- A grip at the front of a 25 kg weight bench. The user lifts here to tip the bench onto its rear wheels.
- Datum: a point on the flat top of the front saddle, with y to the rear and z up. The lower end is fixed here. The saddle is flat from y = -9 to y = 17.
- The upper end is fixed to the front face of a post 80 mm wide. At z = 0 this face would be at y = 67.8, and it leans 15° toward the grip as it rises.
- The spine's top face climbs to the rear at 38° from about y = 10, z = 2.
- A removable bracket comes down the post's front face to z = 141; stay below it.
- Load: take the bench's full weight, 250 N, in one bare hand.
- Both ends are closed by their joints before coating.
- 10,000 a year.

A hand needs a round bar with room behind it, fixed at both ends. I use 16 x 2 mm steel tube, bent once and welded to saddle and post.

It rises straight for 57 mm, then bends 35° toward the post. The straight part leaves 44 mm for the fingers at its top. Above it the tube leans back, so the fingers lie under it and lift against its underside. The bend radius is 48 mm, three times the diameter, which a mandrel bender makes without flattening the tube.

The upper end is mitred to the post's 15° lean. It meets the post with its top edge near z = 132, below the bracket.

Treated as a 132 mm beam on simple supports, the tube sees 250 x 132 / 4 / 275 mm³ = 30 MPa, so stock tube is ample. A 4 mm hole in the rear wall, 16 mm up, vents the closed hollow during welding and coating.

CAD program (CadQuery, mm):

```python
"""Handle."""

from math import cos, radians, sin
import cadquery as cq

MAIN = (80, 40, 2, 12)
SQUARE = (50, 50, 2, 12)
HANDLE = (16, 2)
SHEET = 3
VENT = 4
FRONT_Y = -410
BAR_Z = 53
FRONT_SLOPE = 38
POST_LEAN = 15
POST_ON_SPINE = 105
HANDLE_Y, HANDLE_RISE, HANDLE_R, HANDLE_ANGLE = -414, 57, 48, 35


def polar(length, angle):
    return cq.Vector(length * cos(radians(angle)), length * sin(radians(angle)))


FRONT = cq.Vector(FRONT_Y, BAR_Z)
POST_FOOT = FRONT + polar(POST_ON_SPINE, FRONT_SLOPE) + polar(MAIN[1] / 2, FRONT_SLOPE + 90)
POST_FACE = POST_FOOT + polar(MAIN[1] / 2, POST_LEAN + 180)
SADDLE_TOP = SQUARE[1] / 2 + SHEET
HANDLE_FOOT = cq.Vector(HANDLE_Y, BAR_Z + SADDLE_TOP)
HANDLE_KNEE = HANDLE_FOOT + cq.Vector(HANDLE_R, HANDLE_RISE) + polar(HANDLE_R, 180 - HANDLE_ANGLE)
HANDLE_REACH = (POST_FACE - HANDLE_KNEE).dot(polar(1, POST_LEAN)) / sin(radians(HANDLE_ANGLE + POST_LEAN))
HANDLE_STOCK = HANDLE_REACH + HANDLE[0] / 2
HANDLE_FACE = (POST_FACE - HANDLE_FOOT).dot(polar(1, POST_LEAN)) / cos(radians(POST_LEAN))


def slant(y, angle):
    """A saw cut through the axis at y, leaning toward +y as z rises."""
    return cq.Plane(origin=(0, y, 0), xDir=(1, 0, 0), normal=(0, cos(radians(angle)), -sin(radians(angle))))


knee = HANDLE_KNEE - HANDLE_FOOT
path = (
    cq.Workplane("YZ")
    .lineTo(0, HANDLE_RISE)
    .tangentArcPoint((knee.x, knee.y), relative=False)
    .polarLine(HANDLE_STOCK, 90 - HANDLE_ANGLE)
)
offcut = cq.Workplane(slant(HANDLE_FACE, -POST_LEAN)).rect(4 * HANDLE[0], 400).extrude(2 * HANDLE[0])
vent = cq.Workplane("XZ", origin=(0, 0, HANDLE[0])).circle(VENT / 2).extrude(-HANDLE[0])

handle = (
    cq.Workplane("XY")
    .circle(HANDLE[0] / 2)
    .circle(HANDLE[0] / 2 - HANDLE[1])
    .sweep(path)
    .cut(offcut)
    .cut(vent)
)

result = handle
```
